Inside a cryopump's second-stage cylinder, 25 mm in bore, this body moves 25 mm at 72 rpm and carries the regenerator through which helium passes between 80 K and 20 K. From its warm end face, against which a 25 x 20 x 4 mm piston ring lies, a link with an M18 x 1 thread reaches 12 mm in. Beyond it come a porous disc, a felt pad, 67 mm of bismuth shot, a second pad and a second disc, all about 17 mm across; the discs are 2 mm thick and the pads 1.5 mm as squeezed. At the cold end of the stroke the cylinder's closed end is 94.5 mm from the warm face. The cylinder's last 32 mm are copper, 25.2 mm in bore, and the gas must sweep this wall. Ring friction is at most about 30 N. 300 pieces a year, each to last 16,000 hours without oil.

The body spans 60 K, and any heat that it conducts is lost from a 4 W stage. Phenolic laminate conducts about 0.2 W/m K, so the wall leaks only 0.2 x 252 mm² x 60 K / 86 mm = 0.04 W. It is turned from rod, which suits the quantity and gives a true outside.

Most of the length is 24.7 mm across, 0.15 mm clear of the cylinder all round. A 17 mm bore, 86 mm deep, takes link and filling exactly, so screwing in the link packs the shot. The wall is still 3.35 mm at the thread.

At the bottom the bore steps down to 12 mm, leaving a ledge 2.5 mm wide for the last disc and a chamber 4 mm long behind it. Four 3 mm side openings lead from there into a gap: the last 7 mm of the body are only 23.8 mm across, so gas flows along the copper with 0.7 mm of room.

The whole is 93 mm long and stops 1.5 mm short of the cylinder's end, which keeps dead volume small.

The part in OpenSCAD (millimetres):

```openscad
// Second displacer.

$fn = 96;

FINE = 1; // pitch of the fine threads
BORE_2 = 25;
ROOF_1 = 424;
ROOF_2 = 553;
STROKE = 25;
END_GAP = 1.5;
THROW = STROKE / 2;
SEAL_W = 4;
THREAD_L = 9;
RETAINER_T = 2;
PLENUM_L = 4;
DISP_1_TOP = ROOF_1 - END_GAP - THROW;
LINK_L = 32;
LINK_IN = 12;
DISP_2_Z = DISP_1_TOP + LINK_L + SEAL_W;
DISP_2_TOP = ROOF_2 - END_GAP - THROW;
DISP_2_L = DISP_2_TOP - DISP_2_Z;
DISP_PLAY = 0.3;
LINK_THREAD = 18;
MATRIX_2_L = 67;
COLD_PORT = 3;
COLD_GAP = 1.2;
FELT_FITTED = 1.5;
BED_2 = LINK_IN + 2 * (RETAINER_T + FELT_FITTED) + MATRIX_2_L;
PLENUM_2_D = 12;
EASE = 0.7;
eps = 0.01;

module boss(d, low, high) {
    translate([0, 0, low])
        cylinder(d = d, h = high - low);
}

// Boss with a chamfered top rim.
module eased_boss(d, low, high, size) {
    hull() {
        boss(d, low, high - size);
        boss(d - 2 * size, low, high);
    }
}

module cross_holes(d, z) {
    for (turn = [[90, 0, 0], [0, 90, 0]])
        translate([0, 0, z])
            rotate(turn)
                cylinder(d = d, h = 2 * BORE_2, center = true);
}

difference() {
    union() {
        boss(BORE_2 - DISP_PLAY, 0, BED_2);
        // the cold gas washes the heat station through this gap
        eased_boss(BORE_2 - COLD_GAP, BED_2 - eps, DISP_2_L, EASE);
    }
    boss(LINK_THREAD - FINE, -eps, BED_2);
    boss(LINK_THREAD, -eps, THREAD_L + 2);
    boss(PLENUM_2_D, BED_2 - eps, BED_2 + PLENUM_L);
    cross_holes(COLD_PORT, BED_2 + PLENUM_L / 2);
}
```
